- Carries 147 kN punch hits from a turning body into a fixed hub, and lets the body turn between hits.
- Datum: the hub's face, height 0, and the turning axis. Angles are from the lock.
- Hub: nitrided steel, flat from 96.8 to 110 mm across, with a 6.3 mm wide slot at 0°.
- Body: shoulder at height 2 mm, over a 95.96 mm spigot with a 0.5 mm root radius. End float must be adjustable at assembly to 0.02 to 0.05 mm.
- The washer turns with the body, by a 3 mm pin at radius 51.7 mm, 12°, ending 0.5 mm above the hub.
- A 10.97 mm lock bolt passes at radius 46 mm, 0°.
- Grease enters from a 2 mm hole in the hub at radius 53 mm, 210° when parked. It must spread over the face and not run straight into the lock.
- A seal closes the space outside 110 mm.
- Needed: 300 a year.

A full ring, 110 x 96.1 x 2 mm, uses all the hub's face. With grooves and openings taken off, about 1,600 mm² remains, so a hit gives 147,000 / 1,600 = 92 MPa. CuAl10 bronze yields near 280 MPa and runs well on nitrided steel.

The grooves face the hub. One runs round at 51.7 mm radius, 1.5 mm wide and 0.8 mm deep, and stops 20° short of the lock on both sides. Eleven cross grooves, 30° apart, spread the grease. They are blind at both ends, so when parked, grease has to cross the bearing face to leave. With the body turned more than about 16° from there, the round groove lies over the hub's slot and grease can run straight into the lock, so pump grease in only when parked. One lies over the feed hole when parked.

An 11.8 mm opening clears the lock bolt, and a 3.2 mm hole takes the pin. The back of the bore has a 0.5 mm chamfer for the spigot's root.

The washer is turned from tube, and the grooves are milled. The plain back is lapped to suit each holder's end float.

The model, in FreeCAD:

```python
"""Thrust washer. Lapped to the thickness that gives the end float; its grooved face, at z = 0, runs on the hub. Angles here are from the x axis, with the lock at 240°."""

import FreeCAD as App
import Part
from FreeCAD import Vector
from math import cos, radians, sin

WASHER_BORE, WASHER_T = 96.1, 2
GROOVE_R, GROOVE_W, GROOVE_DEEP, GROOVE_END = 51.7, 1.5, 0.8, 20  # grease groove; it ends so many degrees from the lock
SPOKE_L, SPOKE_PITCH = 4.6, 30  # blind cross grooves spread the grease over the face's width
PEG_FROM_LOCK = 12
PEG_HOLE = 3.2
BODY_D = 110
LOCK_R = 46
LOCK_ANGLE = 240
WASHER_NOTCH_D = 11.8
EDGE = 0.5


def polar(radius, angle):
    return Vector(radius * cos(radians(angle)), radius * sin(radians(angle)), 0)


LOCK_AT = polar(LOCK_R, LOCK_ANGLE)
PEG_AT = polar(GROOVE_R, LOCK_ANGLE + PEG_FROM_LOCK)
SPOKE_ANGLES = range(LOCK_ANGLE + SPOKE_PITCH, LOCK_ANGLE + 360, SPOKE_PITCH)


def groove(*curves):
    """A groove in the bottom face, from its closed outline."""
    outline = Part.Wire([c.toShape() for c in curves])
    return Part.Face(outline).extrude(Vector(0, 0, GROOVE_DEEP))


def through_hole(diameter, at):
    return Part.makeCylinder(diameter / 2, WASHER_T + 2, at - Vector(0, 0, 1))


# Ring, with the bore's top edge chamfered
section = Part.makePolygon([
    Vector(WASHER_BORE / 2, 0, 0),
    Vector(BODY_D / 2, 0, 0),
    Vector(BODY_D / 2, 0, WASHER_T),
    Vector(WASHER_BORE / 2 + EDGE, 0, WASHER_T),
    Vector(WASHER_BORE / 2, 0, WASHER_T - EDGE),
    Vector(WASHER_BORE / 2, 0, 0),
])
washer = Part.Face(section).revolve(Vector(0, 0, 0), Vector(0, 0, 1), 360)

# Grease groove with round ends
half_w = GROOVE_W / 2
start, end = LOCK_ANGLE + GROOVE_END, LOCK_ANGLE + 360 - GROOVE_END
middle = (start + end) / 2
r_in, r_out = GROOVE_R - half_w, GROOVE_R + half_w
arc_groove = groove(
    Part.Arc(polar(r_out, start), polar(r_out, middle), polar(r_out, end)),
    Part.Arc(polar(r_out, end), polar(GROOVE_R, end) + polar(half_w, end + 90), polar(r_in, end)),
    Part.Arc(polar(r_in, end), polar(r_in, middle), polar(r_in, start)),
    Part.Arc(polar(r_in, start), polar(GROOVE_R, start) + polar(half_w, start - 90), polar(r_out, start)),
)

# Cross groove on the x axis, turned to each angle
x1 = GROOVE_R - SPOKE_L / 2
x2 = GROOVE_R + SPOKE_L / 2
spoke = groove(
    Part.LineSegment(Vector(x1 + half_w, -half_w, 0), Vector(x2 - half_w, -half_w, 0)),
    Part.Arc(Vector(x2 - half_w, -half_w, 0), Vector(x2, 0, 0), Vector(x2 - half_w, half_w, 0)),
    Part.LineSegment(Vector(x2 - half_w, half_w, 0), Vector(x1 + half_w, half_w, 0)),
    Part.Arc(Vector(x1 + half_w, half_w, 0), Vector(x1, 0, 0), Vector(x1 + half_w, -half_w, 0)),
)
spokes = [spoke.rotated(Vector(0, 0, 0), Vector(0, 0, 1), a) for a in SPOKE_ANGLES]
washer = washer.cut(arc_groove.multiFuse(spokes).removeSplitter())

washer = washer.cut(through_hole(WASHER_NOTCH_D, LOCK_AT))  # the lock bolt passes through
washer = washer.cut(through_hole(PEG_HOLE, PEG_AT))

result = washer.removeSplitter()
Part.show(result)
```
